Design the leg that holds a thruster under a small boat's hull. One pattern should serve port and starboard.

Zero is the top of the thruster's mounting plate, an ellipse 152 mm long fore and aft and 36 mm wide. Two M4 screws come up through it on the centreline, 65 mm ahead of and behind the middle, and reach 6 mm past its face. The hull's flat bottom is at 58 mm. It has four M5 threads on 48 mm across by 90 mm along. The screws are 12 mm long with 1 mm washers and need 6 mm of thread, which starts 0.3 mm inside the hull.

A 6 mm motor lead rises 53 mm ahead of the middle. It leaves at a height of 34 mm toward the boat's centreline, turned 14° forward.

Driftwood pushes the thruster aft with 150 N at 108 mm below zero. Thrust is 30 N at 62 mm below. Sea water, 100 a year.

The knock rules: 150 × (108 + 58) = 24.9 N m at the hull. A flange 168 mm long gives it leverage, so each front M5 screw pulls only 24.9 / 0.129 / 2 = 96 N. The flange is 78 mm wide and 4 mm thick, which leaves the screws enough thread.

Between plate and hull I use a hollow elliptical fin. It starts at the plate's outline, narrows to 24 mm at mid-height for low drag, and widens again to the flange. The flanks are 2.2 mm thick. At the waist the knock bends it by 150 × 136 = 20.4 N m, about 1 MPa, because the long chord lies along the load.

Two solid columns inside carry threaded inserts for the M4 screws. The lead rises in the hollow and leaves by a slot 9.5 × 19 mm. The slot is cut through both flanks, so one part fits either side.

Sintered PA12 suits 100 hollow shapes a year without a mould. Both ends are open, which lets the powder out. Once plate and hull close them, floodwater leaves by the slot, and the last of it when the boat is tilted.

CAD program (FreeCAD, mm):

```python
"""Strut. A hollow, free-flooding fin; the motor's lead rises inside it and leaves by the slot on the inboard side."""

import FreeCAD as App
import Part
from FreeCAD import Vector

BOTTOM_Z = 170
STRUT_BOLTS = (48, 90)
THRUSTER_Z = 50
PAD_TOP = 52
PLATE = (36, 152)
PLATE_T = 10
PLATE_BOLTS = 130
STRUT_H = BOTTOM_Z - THRUSTER_Z - PAD_TOP - PLATE_T
STRUT_ROWS = ((0, *PLATE), (13, 27, 148), (28, 24, 146), (42, 26, 148), (STRUT_H - 4, 32, 154))  # height, thickness, chord
STRUT_WALL, STRUT_FLANGE, STRUT_FLANGE_T = 2.2, (78, 168), 4
STRUT_SLOT, STRUT_SLOT_AT = (9.5, 19), (-54, 28.5)  # the motor's lead leaves by it
CLEAR = {2.2: 2.4, 2.5: 2.7, 2.9: 3.2, 3: 3.4, 4: 4.5, 5: 5.5}
HEAT_INSERT_L = {3: 5, 4: 6}


def grid(x_pitch, y_pitch, x=0, y=0):
    """The four corners of a hole pattern."""
    return [(x + sx * x_pitch / 2, y + sy * y_pitch / 2) for sx in (-1, 1) for sy in (-1, 1)]


def bore(shape, places, d, z0, z1):
    """Round holes along Z in the given shape."""
    return shape.cut([Part.makeCylinder(d / 2, z1 - z0, Vector(x, y, z0)) for x, y in places])


PLATE_SCREWS = [(0, -PLATE_BOLTS / 2), (0, PLATE_BOLTS / 2)]


def ellipse(z, thickness, chord):
    curve = Part.Ellipse(Vector(0, chord / 2, z), Vector(-thickness / 2, 0, z), Vector(0, 0, z))
    return Part.Wire(curve.toShape())


def slot(y, z, width, length):
    """An upright slot's outline on the YZ plane."""
    r = width / 2
    h = length / 2 - r
    right = Part.LineSegment(Vector(0, y + r, z - h), Vector(0, y + r, z + h))
    top = Part.Arc(Vector(0, y + r, z + h), Vector(0, y, z + h + r), Vector(0, y - r, z + h))
    left = Part.LineSegment(Vector(0, y - r, z + h), Vector(0, y - r, z - h))
    bottom = Part.Arc(Vector(0, y - r, z - h), Vector(0, y, z - h - r), Vector(0, y + r, z - h))
    return Part.Wire([c.toShape() for c in (right, top, left, bottom)])


room = Part.makeLoft(
    [ellipse(z, thickness - 2 * STRUT_WALL, chord - 8 * STRUT_WALL) for z, thickness, chord in STRUT_ROWS],
    True, False, False, 8)
room_top = max(room.Faces, key=lambda f: f.CenterOfMass.z)
room = room.fuse(room_top.extrude(Vector(0, 0, STRUT_FLANGE_T)))
room = bore(room, PLATE_SCREWS, 11, 0, 14)

strut = Part.makeLoft([ellipse(*row) for row in STRUT_ROWS], True, False, False, 8)
flange = Part.Face(ellipse(STRUT_H - STRUT_FLANGE_T, *STRUT_FLANGE)).extrude(Vector(0, 0, STRUT_FLANGE_T))
strut = strut.fuse(flange)
strut = strut.cut(room)
strut = bore(strut, PLATE_SCREWS, 5, 0, HEAT_INSERT_L[4] + 3)
strut = bore(strut, grid(*STRUT_BOLTS), CLEAR[5], STRUT_H - STRUT_FLANGE_T, STRUT_H)
lead_slot = Part.Face(slot(*STRUT_SLOT_AT, *STRUT_SLOT))
lead_slot.translate(Vector(-PLATE[0], 0, 0))
strut = strut.cut(lead_slot.extrude(Vector(2 * PLATE[0], 0, 0)))

result = strut
Part.show(result)
```
